- Two opposed racks turn this shaft through 90°. It drives a valve below and a switch box above.
- Heights are from the axis of the actuator's bore.
- Racks: module 2, 20°, 48 mm wide about height 0, pitch lines 16 mm either side of the shaft axis, tooth tips 13.75 mm. At 8 bar each pushes with 4.3 kN, together 139 Nm.
- Angles, with the valve closed as modelled: the bore runs along x, the sleeve and the cam's hole lie square to it, and the top slot lies across it. One tooth of each rack stands a quarter pitch (1.57 mm) along the bore from the shaft axis: towards +x for the rack on the −y side, towards −x for the other.
- Housing: the shaft enters from below, through a 38 mm seat (−53 to −41.5 mm, where the 83 mm bore breaks into it) into an 18 mm seat (42 to 53 mm). Air at up to 8 bar stands between them and must not leak.
- Valve drive: 17 mm square sleeve, −52.8 to −34.8 mm.
- Stop cam: 19 mm square hole with 4 mm corner radii, 26.5 to 40.4 mm. It can take the full torque.
- Top: VDI/VDE 3845, shaft end at 73 mm with a 4 mm slot. A bracket lies at 74 mm.
- Thrust: a 1.5 mm washer lies between the stop cam and the housing's face at 42 mm. On the housing's top, at 53 mm, lie another 1.5 mm washer, a 1 mm shim and a 1.2 mm circlip.
- Life 100,000 cycles; 3,000 a year.

A 16 mm pitch radius at module 2 means 16 teeth. They are hobbed, 44 mm wide, on a turned 42CrMo4 blank. If one tooth took a rack's whole 4.3 kN, its root would see 4,300 / (44 × 2 × 0.3) = 163 MPa. Counting only the circle inside the 18.95 mm cam square, 139 Nm gives 16 × 139,000 / (π × 18.95³) = 104 MPa.

The lower seat, teeth, cam's shoulder and upper seat are 37.7, 36, 26 and 17.8 mm across, so the shaft goes in from below.

Beside the teeth the shaft is 26 mm. That is under their 27 mm root, so the hob runs out freely above them and the wider racks pass. Round the upper end of the sleeve's socket it is 30 mm, which leaves 3.4 mm at the corners; 26 mm would leave 1.4 mm. This step begins 9 mm below the teeth, so the hob may be at most 55 mm across.

Each seat has a groove for an O-ring and one for a guide ring. Air pushes the shaft down with 880 mm² × 0.8 MPa = 704 N, so a circlip groove lies above the housing.

The model, in FreeCAD:

```python
"""Pinion."""

import FreeCAD as App
import Part
from FreeCAD import Vector
from math import acos, atan2, cos, degrees, pi, radians, sin, tan

SIDES = (1, -1)
PLAY = 0.05
SOCKET = 17
SOCKET_L = 19
HOUSING_H = 106
TOP = HOUSING_H / 2
STOP_Z = 31.5
MODULE = 2
TEETH = 16
BACKLASH = 0.1
GEAR_W = 44
RUN_OUT = 17
PITCH_R, PHASE = MODULE * TEETH / 2, 0.75  # PHASE, in tooth pitches, turns the gaps to meet the racks' teeth with the valve closed
LOWER_D, UPPER_D, WAIST_D, THRUST_Z = 38, 18, 26, 42  # pinion seats
PINION_END, PINION_TOP, SLOT = 0.5 - TOP, TOP + 20, 4  # VDI/VDE 3845: shaft 20 high, slot 4 x 4
SPANNER, SPANNER_H, SOCKET_MOUTH = 12, 10, [(11.5, PINION_END), (SOCKET / 2, PINION_END + 2)]
STOP_CAM_H = 13.9
STOP_SQUARE = 19
STOP_CAM_Z = STOP_Z - 5
ORIGIN, AXIS = Vector(0, 0, 0), Vector(0, 0, 1)


def polar(r, angle):
    return Vector(r * cos(radians(angle)), r * sin(radians(angle)), 0)


LOWER_R, UPPER_R, TIP_R = LOWER_D / 2 - 0.15, UPPER_D / 2 - 0.1, PITCH_R + MODULE
PINION_PROFILE = [
    (LOWER_R - 0.5, PINION_END), (LOWER_R, PINION_END + 0.5), (LOWER_R, 4 - GEAR_W / 2 - RUN_OUT), (TIP_R, 4 - GEAR_W / 2 - RUN_OUT),
    (TIP_R, GEAR_W / 2), (WAIST_D / 2, GEAR_W / 2), (WAIST_D / 2, THRUST_Z - 2), (UPPER_R, THRUST_Z - 2), (UPPER_R, PINION_TOP - 1), (UPPER_R - 0.5, PINION_TOP),
]
PINION_WAIST = [(d, -(GEAR_W + w) / 2, w) for d, w in ((WAIST_D + 4, RUN_OUT), (WAIST_D, RUN_OUT - 8))]  # the hob's run-out is stepped, to leave wall round the socket
PINION_GROOVES = [(34.7, -49.4, 2.7), (34.95, -44.1, 5.1), (14.95, 45.1, 5.1), (14.7, 50.3, 2.7), (17, TOP + 3.25, 1.3)]  # seal, bearing, bearing, seal, circlip


def revolved(*corners):
    """The outline (radius, height) turned about Z."""
    points = [Vector(r, 0, z) for r, z in corners]
    return Part.Face(Part.makePolygon(points + points[:1])).revolve(ORIGIN, AXIS, 360)


def turned(profile):
    return revolved((0, profile[0][1]), *profile, (0, profile[-1][1]))


def groove(shaft, grooves):
    for d, middle, w in grooves:
        shaft = shaft.cut(revolved((d / 2, middle - w / 2), (d, middle - w / 2), (d, middle + w / 2), (d / 2, middle + w / 2)))
    return shaft


def flats(shaft, w, h, z0, z1):
    """Cuts a shaft down to w x h between two heights."""
    waste = Part.makeCylinder(w + h, z1 - z0, Vector(0, 0, z0))
    return shaft.cut(waste.cut(Part.makeBox(w, h, z1 - z0, Vector(-w / 2, -h / 2, z0))))


def rounded_square(side, r, z, h):
    """A square bar about Z, with rounded upright edges."""
    bar = Part.makeBox(side, side, h, Vector(-side / 2, -side / 2, z))
    return bar.makeFillet(r, [e for e in bar.Edges if abs(e.BoundBox.ZLength - h) < 1e-3])


def tooth_gap():
    base, root = PITCH_R * cos(radians(20)), PITCH_R - 1.25 * MODULE

    def flank(r, side):
        involute = [tan(a) - a for a in (acos(base / max(r, base)), radians(20))]
        return polar(r, side * degrees(pi / TEETH / 2 + BACKLASH / PITCH_R / 2 + involute[0] - involute[1]))

    fillet = 0.45 * MODULE
    corner = flank(root, 1)
    trim = fillet * tan((pi / 2 - atan2(corner.y, corner.x)) / 2)  # from the corner to the ends of its fillet
    flanks, floor = [], []
    for s in SIDES:
        corner = flank(root, s)
        start, end = corner - Vector(0, s * trim, 0), flank(root + trim, s)
        centre = start + Vector(fillet, 0, 0)
        middle = centre + (corner - centre).normalize() * fillet
        involute = Part.BSplineCurve()
        involute.interpolate([flank(r, s) for r in (base, PITCH_R - 0.5, PITCH_R, PITCH_R + 1, TIP_R + 0.5)])
        flanks.append([
            Part.Arc(start, middle, end).toShape(),
            Part.LineSegment(end, flank(base, s)).toShape(),
            involute.toShape(),
        ])
        floor.append(start)
    tip = Part.LineSegment(flank(TIP_R + 0.5, 1), flank(TIP_R + 0.5, -1)).toShape()
    bottom = Part.LineSegment(floor[1], floor[0]).toShape()
    return Part.Face(Part.Wire(flanks[0] + [tip] + flanks[1][::-1] + [bottom]))


pinion = groove(turned(PINION_PROFILE), PINION_WAIST + PINION_GROOVES)

gap = tooth_gap()
gaps = []
for i in range(TEETH):
    face = gap.rotated(ORIGIN, AXIS, (PHASE - 0.5 + i) * 360 / TEETH)
    gaps += [face.extrude(Vector(0, 0, s * GEAR_W / 2)) for s in SIDES]
pinion = pinion.cut(gaps)

# square for the stop cam
waste = Part.makeCylinder(WAIST_D, STOP_CAM_H, Vector(0, 0, STOP_CAM_Z))
pinion = pinion.cut(waste.cut(rounded_square(STOP_SQUARE - PLAY, 4, STOP_CAM_Z, STOP_CAM_H)))

pinion = pinion.cut(rounded_square(SOCKET + PLAY, 1, PINION_END, SOCKET_L))
# room for the broach's chips
pinion = pinion.cut(Part.makeCylinder(SOCKET / 2, SOCKET_L + 2, Vector(0, 0, PINION_END)))
# the cone's seam lies in a corner of the socket
pinion = pinion.cut(turned(SOCKET_MOUTH).rotated(ORIGIN, AXIS, 45))

pinion = flats(pinion, SPANNER, WAIST_D, PINION_TOP - SPANNER_H, PINION_TOP)
pinion = pinion.cut(Part.makeBox(SLOT, WAIST_D, 2 * SLOT, Vector(-SLOT / 2, -WAIST_D / 2, PINION_TOP - SLOT)))

result = pinion.removeSplitter()
Part.show(result)
```
